- It holds the outer lug of a hydraulic cylinder's rod pin away from the side cheek of a column.
- Datum: the 40 mm pin's axis, square to the cheek. The cheek's straight back edge is 65 mm behind it, and the cheek ends 185 mm above it.
- The outer lug, a 20 mm plate, has its inner face 129.5 mm from the cheek. Between them turns the rod's eye, 70 mm across and 84 mm wide.
- A boss of 80 mm diameter stands round the pin on the cheek.
- The cylinder reaches forward. It swings from 44 degrees below level to 50 degrees above. At the top its head, 88 mm across, begins 41 mm from the pin.
- The cylinder pulls with 72 kN at 250 bar; the outer lug takes half. Its shock reliefs open at 280 bar: until then it can pull with 81 kN and push with 108 kN.
- 120 a year, for outdoor work.

Half the pull, 36 kN, acts at the lug's middle, 139.5 mm from the cheek, and bends the root with 5.0 kN m.

Between boss and cheek edge there is room for only 25 mm of steel. A plain upright that thick and 192 mm tall would see about 250 MPa when the pull is level. So the section gets a head that reaches forward over the eye, 69 mm deep at the top. That brings the worst bending stress down to some 90 MPa. The level pull also passes some 90 mm below the section's shear centre and twists it with 3.2 kN m. This adds some 40 MPa of shear, and makes some 115 MPa in all. A shock push of 108 kN raises that by half, to some 170 MPa; S355 of this thickness yields at 295 MPa.

The head's underside slopes parallel to the cylinder in its steepest pose and clears its 88 mm head by about 10 mm.

The shape is constant along its length, so it is flame-cut from thick S355 plate. Bending and welds then pull the plate through its thickness, where common plate can tear in layers. So it must be ordered with quality Z25 to EN 10164. Both ends are then faced to 129.5 mm and bevelled by 10 mm all round, which lets the welds reach into the section.

The model, in CadQuery:

```python
"""Lug bridge. Holds the rod lug out from the cheek. Its head reaches over the rod's eye, and both ends are bevelled for their welds.
x runs backward, y up and z along the bridge; the pin's axis lies at x = 80, y = 210."""

import cadquery as cq

THRUST = 4.5
CHEEK_Y = 167
CHEEK_BACK = 145
TILT_RAM_Y = 250
TILT_RAM_WIDTH = 84
BRIDGE_T = 25
BRIDGE_Z = (165, 357)
BRIDGE_HEAD, BRIDGE_NECK_Z, BRIDGE_R, BRIDGE_BEVEL = (76, 299), 246, 25, 10  # the head's lower front corner, and where its slope starts

BRIDGE_LENGTH = TILT_RAM_Y + TILT_RAM_WIDTH / 2 + THRUST - CHEEK_Y

(foot, top), front = BRIDGE_Z, CHEEK_BACK - BRIDGE_T

result = (
    cq.Workplane("XY")
    .polyline([
        (front, foot),
        (CHEEK_BACK, foot),
        (CHEEK_BACK, top),
        (BRIDGE_HEAD[0], top),
        BRIDGE_HEAD,
        (front, BRIDGE_NECK_Z),
    ])
    .close()
    .extrude(BRIDGE_LENGTH)
    .edges("|Z").edges("not <Y")
    .fillet(BRIDGE_R)
    .faces("|Z").edges()
    .chamfer(BRIDGE_BEVEL)
)
```
